- The straight front leg of a cargo drone's landing gear, from a socket under the frame to a tee on the skid.
- Datum: a point on the leg's axis at the frame's underside, measuring down the leg. It leans 16.7° from vertical.
- Socket: for 25 mm tube, floor at 24 mm, mouth at 70 mm, M5 cross bolt at 50 mm.
- Brace tee: slides round the leg, M4 cross bolt at 202.6 mm, turned 46.2° anticlockwise from the M5 bolt, seen from above.
- Skid tee: pocket for 25 mm tube, M4 cross bolt at 298.1 mm, turned 46.2° clockwise; pocket floor at 316.1 mm. The skid's axis is at 334 mm.
- Load: 765 N vertically at the skid in a hard landing.
- Mud and rain. 120 a year.

Sockets at both ends take plain 25 mm tube, so the leg is a sawn length of 6061 with three cross-drilled holes and no bends or welds. It is 292 mm long and reaches from floor to floor, so landing loads go in through its ends and not through the bolts.

The wall follows from the hard landing. Because the leg leans 16.7°, 765 N has a 220 N part across it. Over the 264 mm from skid to socket mouth that gives 58 N m. A 2 mm wall has a section modulus of 770 mm³, so the stress is 75 MPa, little more than a quarter of yield, even without help from the brace.

The M5 hole is 5.5 mm and the M4 holes 4.5 mm. The two lower holes are turned to opposite sides of the upper one, so this leg fits only the left side.

The part in build123d (millimetres):

```python
"""Front leg left."""

import functools
import math
from build123d import *

ARM_Z = 365  # arm axes above the floor; frame heights below are measured from them
CLEAR = {3: 3.4, 4: 4.5, 5: 5.5, 6: 6.6, 8: 9.0}
BLOCK_LOW = -22
LEG_D = 25
LEG_WALL = 2
LEG_TOP = (150, 190)
LEG_SPLAY = 12
FOOT_D = 46
SOCKET_FLOOR = -24
SOCKET_BOLT = -50
BRACE_Z = -216
SKID_GAP = 18
SKID_BOLT = 36
SPLAY = math.tan(math.radians(LEG_SPLAY))
LEG_WAY = Vector(SPLAY, SPLAY, -1).normalized()
SKID_Z = FOOT_D / 2 - ARM_Z
LOW = (Align.CENTER, Align.CENTER, Align.MIN)
CUT = Mode.SUBTRACT


def rod(d, z0, z1, mode=Mode.ADD):
    with Locations((0, 0, min(z0, z1))):
        Cylinder(d / 2, abs(z1 - z0), align=LOW, mode=mode)


def facing(point, normal):
    """A place at point whose z points along normal."""
    return Location(Plane(point, z_dir=normal))


def on_leg(z):
    """The front right leg's axis at height z."""
    return Vector(*LEG_TOP, BLOCK_LOW) + Vector(SPLAY, SPLAY, -1) * (BLOCK_LOW - z)


LEG_ACROSS = LEG_WAY.cross(Vector(1, 0, 0)).normalized()  # the way of the bolts through leg and brace
SOCKET_ACROSS = Vector(-1, 1, 0).normalized()
LEG_BOLTS = [(on_leg(BLOCK_LOW) - LEG_WAY * SOCKET_BOLT, SOCKET_ACROSS, CLEAR[5]), (on_leg(BRACE_Z), LEG_ACROSS, CLEAR[4])]


def flipped(v, sx, sy):
    return Vector(sx * v.X, sy * v.Y, v.Z)


def leg_plane(sx, sy):
    """On a leg's axis at the frame's underside, 24 mm above the tube's end, with z up along the leg and x along the socket's bolt."""
    return Plane(flipped(on_leg(BLOCK_LOW), sx, sy), x_dir=(-sy, sx, 0), z_dir=-flipped(LEG_WAY, sx, sy))


SKID_ACROSS = LEG_WAY.cross(Vector(0, 1, 0)).normalized()
FRONT_LEG_HOLES = [(leg_plane(1, 1).to_local_coords(at), leg_plane(1, 1).to_local_coords(on_leg(BLOCK_LOW) + way), d)
                   for at, way, d in (*LEG_BOLTS, (on_leg(SKID_Z) - LEG_WAY * SKID_BOLT, SKID_ACROSS, CLEAR[4]))]
FRONT_LEG_Z = (SKID_GAP - (on_leg(SKID_Z) - on_leg(BLOCK_LOW)).length, SOCKET_FLOOR)


def cross_holes(holes):
    for at, way, d in holes:
        with Locations(facing(at, way)):
            Cylinder(d / 2, 2 * LEG_D, mode=CUT)


@functools.cache
def make_front_leg_right():
    with BuildPart() as part:
        rod(LEG_D, *FRONT_LEG_Z)
        rod(LEG_D - 2 * LEG_WALL, *FRONT_LEG_Z, CUT)
        cross_holes(FRONT_LEG_HOLES)
    return part.part


piece = make_front_leg_right()
plane = Plane.YZ

with BuildPart() as part:
    add(mirror(piece, plane, mode=Mode.PRIVATE))

result = part.part
```
